Where a drone's left wing grows out of its body, an upper and a lower shell, each 1.6 mm thick, meet edge to edge along the leading edge, and this part backs that seam so that they can be bonded. The seam lies in the wing's chord plane and curves through three points, given as distance left of the centreline and distance forward of the body's datum: (178, 662), (254, 491) and (330, 359) mm. Inside, the shells' nose radius shrinks from about 16 mm at the first point to 12 mm at the last, where another backing piece begins. The joint sees rain, sun, petrol and two-stroke oil but carries only air loads; we build 40 aircraft a year.

The leading edge sweeps back by 300 mm over 152 mm of span while its radius shrinks, so no bent strip of constant section would fit. Printing in PA12 follows the changing shape without a tool, and PA12 bears petrol and oil.

The section is a shallow channel that lines the nose. It reaches about 17 mm above and below the seam at the inner end and 12 mm at the outer one, so each shell gets a real lap instead of a 1.6 mm edge. The wall is 1.5 mm, close to the shells' own.

The outer face stands 0.15 mm inside the shells to leave room for adhesive. The outer end stops 0.2 mm short of the next piece, so the two never push each other out of place.

The part in CadQuery (millimetres):

```python
"""Left inner strip."""

import math
from functools import cache
import cadquery as cq

SEAM = 0.09  # half the bond line between an upper and a lower skin
BOND = 0.1  # bond line round ribs, frames and coamings
PLAY = 0.2
SKIRT = 20  # the loft's sections run on this far past the wing stub's outer end
APEX_Y, SWEEP = 330, 0.28  # leading edge on the centreline, and its run aft per mm of span
APEX_CHORD, TAPER = 592, 0.09
THICK, CAMBER = 0.125, 0.015  # shares of the chord
TAIL = 0.8  # half height of the trailing edge
KINK_X, KINK_RUN = 920, 0.25  # inboard of here the trailing edge runs slightly aft toward the root
ROOT_X = 620
ROOT_GAP = 1
BLEND = ((120, 520, 150), (170, 400, 100), (230, 275, 55), (300, 160, 25), (380, 72, 8), (480, 18, 1), (590, 0, 0), (620, 0, 0))
STUB_STRIPS_X = (178, 330, 604)
SEAM_STRIP = 1.5
SEAM_STRIP_T = 0.1
X = cq.Vector(1, 0, 0)


@cache
def fair(rows, s):
    """The rows' values at s, on smooth curves that never overshoot them and run on straight past the ends."""
    k = min(max(sum(row[0] <= s for row in rows) - 1, 0), len(rows) - 2)
    step = rows[k + 1][0] - rows[k][0]
    t = min(max((s - rows[k][0]) / step, 0), 1)
    past = s - rows[k][0] - t * step
    values = []
    for i in range(1, len(rows[0])):
        rates = [(b[i] - a[i]) / (b[0] - a[0]) for a, b in zip(rows, rows[1:])]
        slopes = [rates[0], *(2 * p * q / (p + q) if p * q > 0 else 0 for p, q in zip(rates, rates[1:])), rates[-1]]
        a, b, p, q = rows[k][i], rows[k + 1][i], slopes[k], slopes[k + 1]
        values.append((1 + 2 * t) * (1 - t) ** 2 * a + t * (1 - t) ** 2 * step * p + t * t * (3 - 2 * t) * b + t * t * (t - 1) * step * q + past * (p if past < 0 else q))
    return values


def spread(start, end, count):
    return [start + (end - start) * k / (count - 1) for k in range(count)]


def aerofoil(side, t, chord, thick, camber):
    """Height of the upper (side 1) or lower (side -1) surface at t squared of the chord: NACA thickness on a reflexed mean line."""
    u = t * t
    half = 5 * thick * (0.2969 * t - 0.126 * u - 0.3516 * u**2 + 0.2843 * u**3 - 0.1036 * u**4)
    return chord * (side * half + camber * u * (1 - u) * (0.8 - u) / 0.105) + side * (SEAM + TAIL * u)


def wing(side, x, t):
    """The inner face of the right wing's skin."""
    lead, trail = fair(BLEND, min(x, ROOT_X))
    chord = APEX_CHORD - TAPER * x + lead
    stretch = (trail + KINK_RUN * max(KINK_X - x, 0)) * (max(t * t - 0.35, 0) / 0.65) ** 2
    return cq.Vector(x, APEX_Y - SWEEP * x + lead - chord * t * t - stretch, aerofoil(side, t, chord, THICK, CAMBER))


def outward(side, s, t):
    along = wing(side, s, t + 1e-4) - wing(side, s, t - 1e-4)
    return along.cross(wing(side, s + 0.01, t) - wing(side, s - 0.01, t)).normalized() * side


def line_of(side, s, out, start=0, end=1, count=25):
    """Points of the section at s, standing out from the surface by that much."""
    points = []
    for t in spread(start, end, count):
        normal = outward(side, s, t)
        flat = normal - X * normal.dot(X)
        point = wing(side, s, t) + flat * (out / flat.dot(flat))
        points.append(cq.Vector(point.x, point.y, side * SEAM) if t == 0 else point)
    return points


def curve(points):
    return cq.Edge.makeSpline(points, parameters=list(range(len(points))))


def stub_stations(past):
    return spread(BLEND[0][0], ROOT_X - ROOT_GAP + past, 18)


def nose_section(x, end, out, wall):
    """Round the inside of a leading edge at x, as far back as t = end: a strip with that wall."""
    def round_nose(out):
        upper, lower = (line_of(side, x, out, 0, end, 9) for side in (1, -1))
        return [*lower[:0:-1], cq.Vector(x, upper[0].y, 0), *upper[1:]]

    outer, inner = round_nose(out), round_nose(out - wall)
    return cq.Wire.assembleEdges([
        curve(outer),
        cq.Edge.makeLine(outer[-1], inner[-1]),
        curve(inner),
        cq.Edge.makeLine(inner[0], outer[0]),
    ])


def stub_strip(start, end):
    strip = cq.Solid.makeLoft([nose_section(x, SEAM_STRIP_T, -1.5 * BOND, SEAM_STRIP) for x in stub_stations(SKIRT)])
    span = cq.Workplane("YZ", origin=(start, 0, 0)).rect(3000, 1000).extrude(end - start)
    return cq.Workplane(obj=strip).intersect(span)


def make_right_inner_strip():
    return stub_strip(STUB_STRIPS_X[0], STUB_STRIPS_X[1] - PLAY)


right = make_right_inner_strip()

result = right.mirror("YZ")
```
